Dirt over 50 µm must not get past this part, which stands upright in the bowl of a compressed-air filter and is crossed by the air from outside to inside. Its top goes 2 mm deep into a Ø28.2 mm recess with a ledge open to Ø25.5 mm; from below, a hand-tightened baffle clamps it with a flat face and a Ø19.8 mm centring ring, and can take a length of 30 to 35 mm. The baffle's Ø13 mm stem runs up the middle. At 0.7 MPa it passes 1,200 L/min of free air, wet and at 0 to 60 °C; it may clog until it costs 0.1 MPa, then users clean or change it, and production takes 100,000 a year.

Pores of 40 µm stop the 50 µm dirt with some margin. The element is a plain tube sintered from bronze shot. Bronze doesn't rust in wet air, and the tube is stiff enough to be clamped by its ends without a cage and to be washed.

It is Ø28 mm outside, to fit the recess, and 32 mm long. With 2 mm hidden at the top, π × 28 × 30 = 2,640 mm² faces the air. At 0.7 MPa the 1,200 L/min shrinks to about 150 L/min, so the air enters at roughly 1 m/s.

The Ø20 mm bore fits the centring ring and leaves 3.5 mm round the baffle's stem for the clean air to rise. The wall is then 4 mm. Clogged to 0.1 MPa, it is squeezed with only 0.1 × 14 / 4 = 0.35 MPa. Both ends are flat, so they close against ledge and baffle.

The part in FreeCAD (millimetres):

```python
"""Filter element."""

import FreeCAD as App
import Part
from FreeCAD import Vector

ELEMENT_D = 28
ELEMENT_BORE = 20
ELEMENT_L = 32


def tube(outside, bore, low, high):
    base = Vector(0, 0, low)
    outer = Part.makeCylinder(outside / 2, high - low, base)
    return outer.cut(Part.makeCylinder(bore / 2, high - low, base))


element = tube(ELEMENT_D, ELEMENT_BORE, 0, ELEMENT_L)

result = element
Part.show(result)
```
